A driver stamping on a pedal must not bend what the pedal hangs from. Design the support that stands out sideways from a 40 mm square steel post and takes one pedal unit. There is one on each side of the post, so 24 a year.

Datum: the post's side face, at the height of the pedal's pivot. The pedal unit's two M6 screws lie 30 mm out from that face, 30 and 58 mm up. They enter from the front, and the unit sits behind a 2 mm sheet that lies flat across the post's rear face and this part.

A 1,000 N push on the sloping pad arrives at the screws as 640 N forward, 770 N down and a tilting moment of 212 N m about the crosswise axis. Muddy boots and washing water are normal.

Because the part is held along one upright edge, the pedal's tilting moment twists it. That decides the thickness.

I use flat S235 plate, 10 mm thick, 76 mm high and 48 mm wide, welded to the post. Its shear stress is 212 N m / (0.306 x 76 x 10²) = 91 MPa. With a little bending, the equivalent stress is about 160 MPa, against 235. Plate 6 mm thick would see about 245 MPa in shear alone and yield.

The outline is cut by laser: straight where it meets the post, with 8 mm radii on the two free corners. The two 6.6 mm holes are narrower than the plate is thick, so they are drilled afterwards for a clean bore. With no bend and no handed feature, the same plate turned over serves the other side of the post.

The model, in build123d:

```python
"""Pedal plate, drawn lying flat: x runs out from the post's side face, y up from the pedal's pivot, z through the thickness."""

import math
from build123d import *

PAD_T = 10
Z = Vector(0, 0, 1)
PLANES = {"x": (Plane.YZ, 1), "y": (Plane.XZ, -1), "z": (Plane.XY, 1)}
CUT = Mode.SUBTRACT
CLEAR = {3: 3.4, 4: 4.5, 5: 5.5, 6: 6.6, 8: 9, 10: 11}


def sin(degrees):
    return math.sin(math.radians(degrees))


def tan(degrees):
    return math.tan(math.radians(degrees))


def outline(corners):
    """A face on XY from corners (u, v) or (u, v, radius)."""
    points, turns = [Vector(c[0], c[1]) for c in corners], []
    for k, corner in enumerate(corners):
        here, radius = points[k], corner[2] if len(corner) > 2 else 0
        back, on = (points[k - 1] - here).normalized(), (points[(k + 1) % len(points)] - here).normalized()
        half = back.get_angle(on) / 2
        reach = radius / tan(half) if radius else 0
        middle = here + (back + on).normalized() * (radius / sin(half) - radius) if radius else None
        turns.append((here + back * reach, middle, here + on * reach))
    edges = []
    for (start, middle, end), following in zip(turns, turns[1:] + turns[:1]):
        if middle is not None:
            edges.append(Edge.make_three_point_arc(start, middle, end))
        if (following[0] - end).length > 1e-6:
            edges.append(Edge.make_line(end, following[0]))
    return Face(Wire(edges))


def prism(axis, outlines, start, end, mode=Mode.ADD):
    """Extrudes one outline, or a list of them, along an axis or a plane's normal."""
    plane, way = PLANES[axis] if isinstance(axis, str) else (axis, 1)
    with BuildSketch(plane.offset(way * start)) as sketch:
        add([outline(o) for o in (outlines if isinstance(outlines[0], list) else [outlines])])
    extrude(sketch.sketch, amount=abs(end - start), dir=plane.z_dir * math.copysign(1, way * (end - start)), mode=mode)


def holes(points, along, diameter, depth):
    """Holes that start at the points; one of a thread's size is tapped."""
    with Locations(*[Plane(p, z_dir=along) for p in points]):
        Cylinder(diameter / 2, depth, align=(Align.CENTER, Align.CENTER, Align.MIN), mode=CUT)


def flat(corners, thickness, *drillings, windows=()):
    """A flat plate on XY; each drilling is (diameter, points)."""
    with BuildPart() as plate:
        prism("z", corners, 0, thickness)
        for diameter, points in drillings:
            holes([(*p, 0) for p in points], Z, diameter, thickness)
        if windows:
            prism("z", list(windows), 0, thickness, CUT)
    return plate.part


PEDAL_OUT = 30
PEDAL_SCREWS = (30, 58)

result = flat([(0, 2), (PEDAL_OUT + 18, 2, 8), (PEDAL_OUT + 18, 78, 8), (0, 78)], PAD_T, (CLEAR[6], [(PEDAL_OUT, z) for z in PEDAL_SCREWS]))
```
